A workshop stand carries a turret of about 73 kg on six struts of 25 × 25 × 3 angle, and this piece ties their feet together and holds them to the floor. Measured from the stand's axis, each strut's outer corner meets it at a radius of 273 mm, every 60°, and its foot reaches inward to 252 mm; the struts are welded on. The floor has six M10 anchors on a 524 mm circle, each 15° round from a strut. Someone leaning on the turret with 200 N at 870 mm height pulls about 220 N on the worst anchor. Stand and turret must pass a 650 mm hatch, and people handle the stand by hand in a dry workshop. Forty are needed a year.

The feet and anchors all lie between radii of 252 and 273 mm, so a flat ring does the job. I make it 554 mm outside and 492 mm inside, which leaves 4 mm outside each strut's corner and about 6 mm inside its foot for the welds, and passes the hatch.

S235 welds readily to the struts. A laser cuts the outline, and the six holes are drilled. The holes are 11 mm for M10. At 15° from the strut they leave the bolt head and washer clear of the weld.

The thickness is 8 mm. Taken as a plain cantilever, 220 N at the anchor acts 68 mm from the strut, where the ring is 31 mm wide: 15,000 N mm over 331 mm³ is about 45 MPa, a fifth of yield. Both faces have their cut edges broken by 0.5 mm for the hands that lift it, and the ring is painted after welding.

CAD program (build123d, mm):

```python
"""Foot ring."""

import math
from build123d import *

BREAK = 0.5  # chamfer of the rim, the bore and the holes, on both faces
FOOT_R, FOOT_BORE_R, FOOT_T = 277, 246, 8
FOOT_HOLE, FOOT_HOLE_R = 11, 262
STRUTS = 6
BOLT_START = 15


def polar(radius, degrees):
    return radius * math.cos(math.radians(degrees)), radius * math.sin(math.radians(degrees))


def circle_of(radius, count, start=0, centre=(0, 0)):
    return [(centre[0] + x, centre[1] + y) for x, y in (polar(radius, start + 360 * k / count) for k in range(count))]


FOOT_POINTS = circle_of(FOOT_HOLE_R, STRUTS, BOLT_START - 90)

with BuildPart() as part:
    with BuildSketch():
        Circle(FOOT_R)
        Circle(FOOT_BORE_R, mode=Mode.SUBTRACT)
        with Locations(*FOOT_POINTS):
            Circle(FOOT_HOLE / 2, mode=Mode.SUBTRACT)
    extrude(amount=FOOT_T)
    chamfer(part.edges().filter_by(GeomType.CIRCLE), BREAK)

result = part.part
```
